A greased reducer sits in an 80 mm bore in the side of a robot's wrist, right beside a motor that must stay clean; a cap is wanted that closes the reducer's inner end and holds the sealed 6 × 13 × 5 bearing of its input shaft. From the reducer's rim face, the motor's side is only 2 mm behind, while in front the bearing sits at 0 to 5 mm, a circlip turns from 6.2 mm on, and a flexing diaphragm between 41 and 55 mm diameter, from 0.5 mm on, must not be touched. Eight M3 screws on a 74 mm circle, at 45° to 135° and 225° to 315° in 30° steps, run through the rim into the wrist, the bearing carries about 45 N at 6500 rpm, and 300 caps are needed a year.

Only 2 mm is free behind the reducer, so the cap is a disc 1.5 mm thick that leaves 0.5 mm to the motor. It is clamped under the reducer's rim by screws that are there anyway, through eight 3.4 mm holes. A thin film of liquid gasket seals it to the rim, also on the two sides that have no screws.

Such a disc can't hold a 5 mm wide bearing. A boss therefore rises into the reducer: 36 mm across, inside the diaphragm's 41 mm, and 5 mm high, which leaves 1.2 mm to the circlip.

The bearing's outer ring slides in a 13.006 mm seat and rests near a thin lip with a 10.5 mm hole. That hole clears the inner ring, and the bearing's own seals keep the grease in. The seat is 0.2 mm deeper than the bearing's place, so the bearing isn't squeezed.

Rim and seat are turned from 7075-T6 in one chucking, so the shaft runs true to the wrist.

CAD program (CadQuery, mm):

```python
"""Grease cap. Clamped under the rim of the fifth reducer: shuts it off from the sixth motor, and holds the shaft's inner bearing."""

import math
import cadquery as cq


def at_angles(d, angles):
    return [(d / 2 * math.cos(math.radians(a)), d / 2 * math.sin(math.radians(a))) for a in angles]


CLEARANCE = {3: 3.4, 4: 4.5, 5: 5.5, 6: 6.6, 8: 9}
LEAD_IN = 0.4

R5_OD = 80
R5_PCD = 74
R5_HOLES = range(15, 360, 30)
R5_SCREW = 3
R5_SCREWS = at_angles(R5_PCD, [a for a in R5_HOLES if 30 < a % 180 < 150])  # the other four holes lie over the sixth motor
SLIP = 0.02  # play of a pilot, off the shaft
EASY = 0.006  # play of an outer ring that is pushed home out of reach, in an H6 seat
FLOAT = 0.4  # axial room of a floating bearing

GREASE_CAP_T = 1.5

B686_OD = 13
B686_WIDTH = 5
J5_TAIL_Z = 0
J5_NECK_Z = J5_TAIL_Z + B686_WIDTH

# flange and neck
body = (
    cq.Workplane("XY", origin=(0, 0, -GREASE_CAP_T))
    .circle((R5_OD - SLIP) / 2)
    .extrude(GREASE_CAP_T)
    .edges("%CIRCLE")
    .chamfer(LEAD_IN)
    .faces(">Z")
    .workplane()
    .circle(36 / 2)
    .extrude(J5_NECK_Z)
)

# bearing seat
body = (
    body.faces(">Z")
    .workplane()
    .hole(B686_OD + EASY, J5_NECK_Z - J5_TAIL_Z + FLOAT / 2)
    .faces(">Z")
    .edges()
    .chamfer(LEAD_IN)
)

# shaft hole, chamfered at both ends
body = (
    body.faces("<Z")
    .workplane()
    .hole(10.5)
    .edges("%CIRCLE")
    .edges(cq.selectors.RadiusNthSelector(0))
    .chamfer(LEAD_IN)
)

# screws
screws = (
    cq.Workplane("XY", origin=(0, 0, -GREASE_CAP_T - 1))
    .pushPoints(R5_SCREWS)
    .circle(CLEARANCE[R5_SCREW] / 2)
    .extrude(GREASE_CAP_T + 2)
)

result = body.cut(screws)
```
